What holds a mower blade on its disc and lets it swing? That is your part, three per mower and 90,000 a year.

The datum is the face of a brass insert in the underside of the disc. The insert's head is 7.9 mm across. Its mouth is plain, 4.2 mm wide and 1.4 mm deep, followed by M4 thread to a depth of 8 mm, where the hole is open. The blade is hardened, 0.6 mm thick, with a 6.4 mm hole. It must stay free when your part is tight.

The blade pulls sideways with 17 N at full speed, with harder knocks from stones. Below the datum there are 8 mm of free height. Owners change blades themselves from below with one common hand tool, in dirt and wet.

A plain screw would clamp the blade, so this one has a shoulder. It is 6 mm in diameter and 1 mm high, and seats on the insert's brass head, metal to metal. The 0.6 mm blade keeps 0.4 mm of play however hard the owner tightens.

The head is 9.6 mm across and reaches 1.6 mm past the edge of the blade's hole. At 3.4 mm high it ends 4.4 mm below the insert. Its rim is rounded, and a 3 mm hexagon socket, 2 mm deep, takes a common key.

The M4 end is 8.5 mm long. Its first millimetre is plain and lies in the insert's plain mouth, so the thread's run-out can't keep the shoulder off its seat.

At 90,000 a year I head it from C10C steel in two blows and roll the thread. Head and shoulder hold about 250 mm³, which is 7.5 diameters of 3.5 mm wire, the size that the thread is rolled from; two blows gather about 4.5. So I start from 4.5 mm wire, where it is 3.5 diameters, and extrude the shank to 4 mm and, for the thread, to 3.5 mm. Rolling raises the thread's crests to 4 mm again, so the program draws the whole shank as a plain 4 mm cylinder. A hard blade would wear soft steel, so the surface is case-hardened, then zinc-coated against rust.

Knocks could shake a bare thread loose, and a lost screw throws a blade. So the screw comes with a nylon locking patch on its thread, put on after the zinc; the program doesn't draw it. The patch wears with use: a screw that turns in freely by hand must be replaced.

CAD program (FreeCAD, mm):

```python
"""Blade screw. An M4 shoulder screw, head down; z = 0 is the face that the blade lies on."""

import math
import FreeCAD as App
import Part
from FreeCAD import Vector

PIVOT_D = 6


def polar(radius, degrees, z=0):
    return Vector(radius * math.cos(math.radians(degrees)), radius * math.sin(math.radians(degrees)), z)


def hexagon(flats, z=0):
    points = [polar(flats / math.sqrt(3), 60 * k, z) for k in range(6)]
    return Part.Face(Part.makePolygon(points + points[:1]))


SHOULDER, BLADE_SCREW_L, BLADE_SCREW_HEAD, BLADE_SCREW_HEAD_H, KEY_AF, KEY_DEPTH = 1, 9.5, 9.6, 3.4, 3, 2

r = BLADE_SCREW_HEAD / 2
head = Part.makeCylinder(r, BLADE_SCREW_HEAD_H, Vector(0, 0, -BLADE_SCREW_HEAD_H))
head = head.makeFillet(1, [e for e in head.Edges if abs(e.CenterOfMass.z + BLADE_SCREW_HEAD_H) < 1e-6])
shoulder = Part.makeCylinder(PIVOT_D / 2, SHOULDER)
thread = Part.makeCylinder(2, BLADE_SCREW_L - 0.5 - SHOULDER, Vector(0, 0, SHOULDER))
tip = Part.makeCone(2, 1.5, 0.5, Vector(0, 0, BLADE_SCREW_L - 0.5))
screw = head.multiFuse([shoulder, thread, tip]).removeSplitter()

key = hexagon(KEY_AF, -BLADE_SCREW_HEAD_H).extrude(Vector(0, 0, KEY_DEPTH))
screw = screw.cut(key)

result = screw
Part.show(result)
```
